When a 600 A switch opens, a light secondary blade stays caught for a moment, then whips out and draws the arc. It turns on a 13.8 mm neck, where a disc spring 23.7 mm across presses on its face. Measured from that pivot, a brazed-on arc-resistant tip ends at 177 mm; the tip is 40 mm long and 16 mm wide, with a slot 6.2 mm wide and 10 mm deep in its near end. Opposite the tip, 40 mm from the pivot, stands a rubber buffer of 32 mm diameter. The blade must rest on it at one end of a 50° swing and strike it at the other. A coil spring drives it with 0.95 to 1.5 N m, through a 9 mm wide chute. It carries current for under 0.1 s. Make 900 a year.

Low inertia matters more than section here, because the current lasts under 0.1 s. I laser-cut the blade from 3.04 mm copper sheet and silver it, since the pivot face carries the current.

It tapers from 24 mm at the pivot to 16 mm where the tip begins, 137 mm out. A tang 6 mm wide and 10 mm long enters the tip's slot for brazing. That is the smallest section: 600 / 18 = 33 A/mm², which warms copper by about half a degree in 0.1 s.

Two ears grow from a boss of 15 mm radius, which is wide enough for the disc spring. They lie on either side of the buffer, set so that one touches at rest and the other after 50° of lag. One buffer thus ends both strokes. The sheet leaves about 3 mm on each side in the chute.

The part in CadQuery (millimetres):

```python
"""Arcing blade. One ear lies on the buffer at rest, the other when the blade lags most."""

from math import acos, cos, degrees, radians, sin
import cadquery as cq

SHEET = 3.04
PUSH_AT, ARC_AT = 125, 165  # from the hinge of the switch's main blade: the buffer's middle and this blade's pivot
ARC_L, ARC_W, ARC_LAG, PIVOT_BOSS_R = 177, 16, 50, 15
NECK_D = 14
BUFFER_D = 32
BUFFER_AT = ARC_AT - PUSH_AT
ARC_ROOT_W = 24
TIP_L = 40
TIP_LAP = 10
TANG_W = 6


def polar(r, angle):
    return r * cos(radians(angle)), r * sin(radians(angle))


def tapered(hub, length, tip):
    """Outline of a lever along X, with the radii hub and tip."""
    lean = degrees(acos((hub - tip) / length))
    u, v = polar(tip, lean)
    return (
        cq.Workplane("XY")
        .moveTo(*polar(hub, lean))
        .threePointArc((-hub, 0), polar(hub, -lean))
        .lineTo(length + u, -v)
        .threePointArc((length + tip, 0), (length + u, v))
        .close()
    )


w, length = ARC_W / 2, ARC_L - TIP_L
ear = degrees(acos((PIVOT_BOSS_R - w) / BUFFER_AT) - acos((PIVOT_BOSS_R + BUFFER_D / 2) / BUFFER_AT))
ear_blank = tapered(PIVOT_BOSS_R, BUFFER_AT, w).extrude(SHEET / 2, both=True)

part = (
    cq.Workplane("XY")
    .polyline([(ARC_ROOT_W / 2, 0), (w, length), (-w, length), (-ARC_ROOT_W / 2, 0)])
    .close()
    .extrude(SHEET / 2, both=True)
)
for angle in (ear - 90, -ear - 90 - ARC_LAG):
    part = part.union(ear_blank.rotate((0, 0, 0), (0, 0, 1), angle))
part = (
    part.edges("|Z")
    .filter(lambda e: w < e.Center().y < length / 2 and w < abs(e.Center().x) < ARC_ROOT_W / 2)
    .fillet(5)
)

tang = (
    cq.Workplane("XY")
    .box(TANG_W, length + TIP_LAP, SHEET)
    .translate((0, (length + TIP_LAP) / 2, 0))
    .edges("|Z and >Y")
    .fillet(1)
)
neck = cq.Workplane("XY").circle(NECK_D / 2).extrude(SHEET, both=True)

result = part.union(tang).cut(neck)
```
